- Job: close the opening in a floor robot's rear wall through which infrared receivers see the charging dock's beacon.
- Datum: the robot's centre, on the floor.
- Opening: 63 mm wide, from 44.5 to 64.5 mm up.
- Wall: the shell's inner face, carried down to a height of 42 mm, has a radius of 171.75 mm there; it leans inward by 0.6° as it rises, straight up to 70 mm. The cover's inner face, below the seam, leans outward instead, from radius 171.76 mm at its ledge to 171.9 mm at its top.
- A seam crosses the opening about 53.5 mm up. The window belongs to the shell above it; the cover below comes off separately and has a ledge whose top is at 40.5 mm.
- Receivers: three lenses, tips 168.8 mm behind the centre, 54 mm up, within 11.5 mm of the centre line. The corners of their mounting plate reach radius 169.4 mm, 58.4 to 60 mm up.
- Must pass infrared and hide what lies behind.
- Indoor use, with dust and splashes. 30,000 a year.

The window has to lie against a curved, leaning wall and stay clear of the lenses. A flat pane would touch that wall only in places, so this one is moulded to the curve, in smoked polycarbonate that passes infrared.

It goes behind the wall and is glued to the upper shell only, which leaves the lower cover free to come off. It overlaps the opening by about 3 mm at each end and 2.5 mm above and below. That gives the glue a land, and the foot stays 1.5 mm above the cover's ledge.

The strip is drawn upright from its tool. Its outer face leans 0.6° with the shell's wall, which leaves up to 0.3 mm to the cover's, and its inner face leans the other way, so it tapers from 1.9 mm thick at the foot to 1.3 mm at the top. About 0.8 mm remains to the outer lenses, and 0.7 mm to the corners of their plate.

CAD program (build123d, mm):

```python
"""Dock window."""

import math
from build123d import *

ADD = Mode.ADD
KEEP = Mode.INTERSECT
DRAFT, LEAST_DRAFT = 1, 0.6
WALL, THIN = 3, 1.6  # the robot's wall; this pane at half its height
FAR = 200  # beyond the body
BODY_R = 175
SKIRT_Z = 18
DOCK_WINDOW_W, DOCK_WINDOW_Z, DOCK_WINDOW_H = 63, 44.5, 20


def slope(angle):
    return math.tan(math.radians(angle))


def outline(points, r=0):
    with BuildSketch() as sketch:
        Polygon(*points, align=None)
        if r:
            fillet(sketch.vertices(), r)
    face = sketch.face()
    return face if face.normal_at().Z > 0 else -face


def rect(x0, x1, y0, y1, r=0):
    return outline([(x0, y0), (x1, y0), (x1, y1), (x0, y1)], r)


def tapered(face, z0, z1, draft=DRAFT):
    """The face drawn from z0 to z1, getting smaller toward z1."""
    solid = Solid.extrude(face, (0, 0, abs(z1 - z0)))
    if draft:
        solid = solid.draft([f for f in solid.faces() if abs(f.normal_at().Z) < 0.5], Plane.XY, draft)
    return Pos(0, 0, z0) * (solid if z1 > z0 else solid.mirror(Plane.XY))


def both(solid):
    return [solid, solid.mirror(Plane.XZ)]


def rise(faces, z0, z1, mode=ADD, draft=DRAFT, on=Plane.XY, pair=False):
    """Extrudes with draft from z0 to z1 of the plane; pair repeats it on the other side of the robot."""
    solids = [on.location * tapered(face, z0, z1, draft) for face in (faces if isinstance(faces, list) else [faces])]
    add([copy for solid in solids for copy in (both(solid) if pair else [solid])], mode=mode)


def spun(points, blends=()):
    """The section (r, z) revolved about z; blends are (index of a corner, radius)."""
    with BuildSketch() as section:
        Polygon(*points, align=None)
        for k, r in blends:
            fillet(section.vertices().sort_by_distance((*points[k], 0))[0], r)
    return Solid.revolve(Plane.XZ.location * section.face(), 360, Axis.Z)


def wall_r(z):
    return BODY_R - (z - SKIRT_Z) * slope(LEAST_DRAFT)


def curved_pane(r, z0, z1, plan):
    """A strip that lies against a wall of radius r at its foot."""
    lean = (z1 - z0) * slope(LEAST_DRAFT)
    with BuildPart() as pane:
        add(spun([(r - THIN - lean, z0), (r, z0), (r - lean, z1), (r - THIN, z1)]))
        rise(plan, z0, z1, KEEP, LEAST_DRAFT)
    return pane.part


z0 = DOCK_WINDOW_Z - 2.5

result = curved_pane(wall_r(z0) - WALL, z0, DOCK_WINDOW_Z + DOCK_WINDOW_H + 2.5, rect(0, FAR, -DOCK_WINDOW_W / 2 - 3, DOCK_WINDOW_W / 2 + 3))
```
